The sockets for a robot's controller cables are wired on the bench and go into the rear panel as one unit. This part carries them.

- Panel: an opening 50 wide and 120 high, with M3 threads at ±31 across and ±58 up from its centre. Neighbouring fittings leave 65 mm above and below the centre.
- Two round sockets, power and signal: body 29.4 mm, square flange 39 mm, M3 screws at ±15.5 both ways.
- One 26-pin D-sub socket for the brake lines: nose 25 mm wide, body behind the flange 26.7 x 10 mm, M3 screw locks 33.3 mm apart.
- All three must be plugged by hand from behind the robot, with up to 100 N on a plug.
- Bare metal that stays clean in dry factory air. 600 a year.

Everything here is holes in a flat plate, so I laser-cut it from 3 mm stainless 304, tap it in a jig and passivate it. Three millimetres give an M3 screw six turns of thread, so the sockets need no nuts behind.

The plate is 74 x 128 mm. It overlaps the opening by 12 mm at the sides, where its own four screws sit, and by 4 mm above and below, just inside the room there.

The round sockets stand 44 mm apart, which leaves 5 mm between their flanges. The D-sub is 37 mm above the upper one. All three lie on one line, 2 mm off the middle, and their bodies pass through the opening.

If only the 14 mm strip between the round holes carried a 100 N push across the 62 mm between the screws, it would see 1,550 / 21 = 74 MPa. That is safe for this steel.

The part in FreeCAD (millimetres):

```python
"""Connector sub plate, seen from behind the robot: x to the right, y up, z out of the panel.

The centre of the panel's opening is at (-43, 108), and z = 0 lies on the panel's outer face.
"""

import FreeCAD as App
import Part
from FreeCAD import Vector

CENTRE = (0, 0)
CLEARANCE = {3: 3.4, 4: 4.5, 5: 5.5, 6: 6.6, 8: 9, 12: 13.5}


def both(*points):
    """Each point and its mirror image across the first axis."""
    return [(u, s * v) for u, v in points for s in ((1, -1) if v else (1,))]


def moved(points, centre):
    return [(centre[0] + u, centre[1] + v) for u, v in points]


THICK_SHEET = 3
SUB_AT, SUB_PLATE = (-43, 108), (74, 128)
SUB_HOLES = moved(both((31, 58), (-31, 58)), SUB_AT)
POWER_AT, SIGNAL_AT, RELEASE_AT = (-45, 68), (-45, 112), (-45, 149)
ROUND_SOCKET, ROUND_SCREWS = 30, both((15.5, 15.5), (-15.5, 15.5))
SHELL_NOSE, SHELL_SCREWS = 25, ((16.65, 0), (-16.65, 0))  # IEC 60807 D-sub, three rows


def oblong(width, height, radius, centre=CENTRE, low=0, high=THICK_SHEET):
    """A block with rounded upright edges."""
    corner = Vector(centre[0] - width / 2, centre[1] - height / 2, low)
    block = Part.makeBox(width, height, high - low, corner)
    upright = [e for e in block.Edges if e.BoundBox.ZLength > (high - low) / 2]
    return block.makeFillet(radius, upright)


def discs(d, points):
    """Cutters for round holes through the sheet."""
    return [Part.makeCylinder(d / 2, THICK_SHEET + 2, Vector(x, y, -1)) for x, y in points]


def dsub_cutout(nose, centre=CENTRE, play=1):
    return oblong(nose + 1.7 + play, 10 + play, 2, centre, -1, THICK_SHEET + 1)


SUB_TAPS = [*moved(ROUND_SCREWS, POWER_AT), *moved(ROUND_SCREWS, SIGNAL_AT), *moved(SHELL_SCREWS, RELEASE_AT)]

blank = oblong(*SUB_PLATE, 4, SUB_AT)
cutouts = [
    *discs(CLEARANCE[3], SUB_HOLES),
    *discs(ROUND_SOCKET, (POWER_AT, SIGNAL_AT)),
    dsub_cutout(SHELL_NOSE, RELEASE_AT),
]
taps = discs(3, SUB_TAPS)

result = blank.cut(cutouts + taps)
Part.show(result)
```
